Two of the sensor wires in a cryogenic stage end on a printed silver track, which is too thin to solder to. Design the piece that takes the joint; 600 a year.

Positions count from the rotation axis. The silver lies on a film tail 1.6 mm wide, centred 2 mm to one side and running upward to a radius of 11.9 mm. The other tail is its mirror image. Between the two, 0.4 mm from each, runs a third of the same width for the wiper's wire, with a pad of its own. A 0.6 mm hole at 11 mm height brings the tinned wire through from behind. A wiper assembly sweeps everything inside a radius of 9.9 mm. The current is 0.1 mA. The piece is held with silver epoxy, and there must be no nickel, because of the magnet.

A foil pad lapped onto the silver spreads the contact over its whole face and gives the solder real metal. Oxygen-free copper solders well and is not magnetic. Gold goes straight onto it, without nickel.

The foil is 0.05 mm thick and laser cut. The pad is as wide as the tail, 1.6 mm, and runs from a radius of 10 mm, just outside the wiper's sweep, to 11.9 mm. The 0.6 mm hole leaves 0.5 mm of copper on each side for the joint.

Both ends follow circles about the axis, so the pad is handed. It is flat and gilded on both faces, however, so the same piece turned over fits the other tail.

The model, in CadQuery:

```python
"""End pad."""

import cadquery as cq

RING_D = 24
PAD_T = 0.05
PAD_W, PAD_PITCH, PAD_HOLE_D, PAD_HOLE_Y = 1.6, 2, 0.6, 11
PAD_OD = 23.8                               # the pads lie on the film's three tails, outside the wiper's path
RESISTOR_OD = 20
UPWARD = (True, False)


def tails(inner_d, places=(-1, 0, 1)):
    """Pierced strips from this diameter out to the rim."""
    strips = (
        cq.Workplane("XY")
        .pushPoints([(i * PAD_PITCH, 0) for i in places])
        .rect(PAD_W, RING_D, centered=UPWARD)
        .pushPoints([(i * PAD_PITCH, PAD_HOLE_Y) for i in places])
        .circle(PAD_HOLE_D / 2)
        .extrude(PAD_T)
    )
    ring = cq.Workplane("XY").circle(PAD_OD / 2).circle(inner_d / 2).extrude(PAD_T)
    return strips.intersect(ring)


place = 1

result = tails(RESISTOR_OD, [place])
```
